- Supports the top skin of a drone under the front foot of its rear landing pad. The aircraft lands on its back.
- Load: up to 580 N on the top skin at the centre line, through a foot 30 mm wide.
- Place: across the body at station 754 aft of the nose. Heights count from the motor's axis, which lies on the centre line.
- Top skin, inner face: +43 at the centre, +33 at 51.5 mm out, +27 at 61 mm out.
- Side members, 3 mm thick, stand from 50 to 53 mm out on each side. They are slotted from above down to -6 and carry the load away.
- For service the motor moves forward past this place with its mount, which is 67 mm wide and 43 mm high about the axis. It then leaves downward, so nothing may stand below.
- Number a year: 200.

The motor needs the middle and everything beneath it, yet the pad's foot presses exactly there. So the part is an arch from one side member to the other, laser-cut from plywood.

Its opening is 70 mm wide and reaches up to +22. The mount passes with 1.5 mm at each side and 0.5 mm above. Nearly 21 mm of wood remains over it.

As a beam between the side members, 103 mm apart, the crown sees 580 N x 103 / 4 = 14.9 N m. In 6 mm plywood the modulus is 6 x 20.8² / 6 = 433 mm³, so the stress is 34 MPa. In 3 mm it would be 69 MPa, too much for plywood on edge, hence 6 mm.

The arch's feet end at -6 and sit in the slots of the side members. Short horns outside them reach down to -16 and steady it.

CAD program (FreeCAD, mm):

```python
"""Tail former. An arch under the rear pad; the motor passes beneath it."""

import math
import FreeCAD as App
import Part
from FreeCAD import Vector

TOP, BELLY = 1, -1
SPAN, FIN_T = 2000, 2.5
ROOT, TIP = 170, SPAN / 2 - FIN_T
ROOT_LE, ROOT_TE, TIP_LE, TIP_TE = 270, 672, 727, 929
WEDGE, STRAIGHT, LAND = 0.085, 0.7, 0.3  # 10% aerofoil, straight behind 70% of the chord
CAMBER = 9  # reflexed; it runs out toward the tip, which gives the washout
BOND = 0.15
ROW = 10
CREST = 0.31
BODY_ROWS = [
    (0, 881, 0, 60, 80), (2, 879, 0, 60, 80), (6, 875, 0, 59, 79), (12, 868, 0, 57, 77), (20, 858, 0, 55, 74),
    (30, 842, 0.05, 50, 68), (43, 820, 0.15, 43, 59), (62, 794, 0.3, 33, 47), (102, 766, 0.5, 23, 33),
    (151, 740, 0.7, 14, 21), (184, 720, 0.85, 8, 12), (209, 704, 0.95, 4, 6), (225, 692, 1, 2, 3), (238, 684, 1, 1, 1),
    (249, 677, 1, 0, 0), (257, 673, 1, 0, 0), (264, 671, 1, 0, 0), (ROOT_LE, ROOT_TE, 1, 0, 0)]
POD_TAPER = {TOP: 0.45, BELLY: 0.55}
PLY = 3
FIREWALL_T = 6
FIT = 0.1
LONGERON_X = 51.5
LAP_Z = -6
BAY = LONGERON_X - PLY / 2
FORMER_S = 754
NOSE_HALF = 61


def row(x):
    """Leading edge, trailing edge, share of aerofoil and pod heights at x: a smooth curve along the rows, straight on the panel."""
    x = abs(x)
    if x >= ROOT:
        f = (x - ROOT) / (TIP - ROOT)
        return ROOT_LE + f * (TIP_LE - ROOT_LE), ROOT_TE + f * (TIP_TE - ROOT_TE), 1, 0, 0
    rows = [BODY_ROWS[1], *BODY_ROWS, [2 * b - a for a, b in zip(*BODY_ROWS[-2:])]]
    k, f = int(x // ROW), x % ROW / ROW
    weights = ((1 - f) ** 3, 3 * f ** 3 - 6 * f * f + 4, -3 * f ** 3 + 3 * f * f + 3 * f + 1, f ** 3)
    return [sum(w * v for w, v in zip(weights, column)) / 6 for column in zip(*rows[k:k + 4])]


def ordinate(x, t, side):
    """How far the inside of the skin stands from the chord plane at the share t of the chord."""
    le, te, share, above, below = row(x)
    v = min(t / STRAIGHT, 1)
    camber = CAMBER * min((TIP - abs(x)) / (TIP - ROOT), 1)
    foil = (1 - t) * ((te - le) * WEDGE * math.sqrt(v * (2 - v)) + side * camber * 27 / 4 * v * (1 - v) ** 2)
    u = abs(t - CREST) / (CREST if t < CREST else 1 - CREST)
    pod = math.sqrt(max(1 - u * u, 0)) if t < CREST else (1 - POD_TAPER[side] * u * u) * math.sqrt(max(1 - u ** 20, 0))
    return LAND + share * foil + (above if side == TOP else below) * pod


def height(x, s, side, out=0):
    """The same at station s, for a face that lies `out` outside it."""
    le, te = row(x)[:2]
    inside = ordinate(x, min(max((s - le) / (te - le), 0), 1), side)
    return inside + out * math.hypot(1, *slopes(x, s, side)) if out else inside


def slopes(x, s, side):
    return height(x + 0.5, s, side) - height(x - 0.5, s, side), height(x, s + 0.5, side) - height(x, s - 0.5, side)


def fitted(s, start, end, thick, n=32):
    """The top edge of an upright plate that fills the skin from start to end, less the bond line."""
    runs = [start + (end - start) * (1 - math.cos(math.pi * k / n)) / 2 for k in range(n + 1)]
    return [Vector(u, min(height(u, s + w, TOP, -BOND) for w in (-thick / 2, thick / 2)), -thick / 2) for u in runs]


points = fitted(FORMER_S, -NOSE_HALF, NOSE_HALF, FIREWALL_T, 48)
crown = Part.BSplineCurve()
crown.interpolate(points)

z = -FIREWALL_T / 2
foot = LAP_Z - 10
leg = BAY + PLY + FIT
half, top, radius = 35, 22, 6  # the motor's opening
bend = radius * (1 - math.sqrt(0.5))

right = Part.makePolygon([
    points[-1],
    Vector(NOSE_HALF, foot, z),
    Vector(leg, foot, z),
    Vector(leg, LAP_Z, z),
    Vector(half, LAP_Z, z),
    Vector(half, top - radius, z)])
right_corner = Part.Arc(
    Vector(half, top - radius, z), Vector(half - bend, top - bend, z), Vector(half - radius, top, z))
ceiling = Part.LineSegment(Vector(half - radius, top, z), Vector(radius - half, top, z))
left_corner = Part.Arc(
    Vector(radius - half, top, z), Vector(bend - half, top - bend, z), Vector(-half, top - radius, z))
left = Part.makePolygon([
    Vector(-half, top - radius, z),
    Vector(-half, LAP_Z, z),
    Vector(-leg, LAP_Z, z),
    Vector(-leg, foot, z),
    Vector(-NOSE_HALF, foot, z),
    points[0]])

outline = Part.Wire([
    crown.toShape(), *right.Edges, right_corner.toShape(), ceiling.toShape(), left_corner.toShape(), *left.Edges])
result = Part.Face(outline).extrude(Vector(0, 0, FIREWALL_T))
Part.show(result)
```
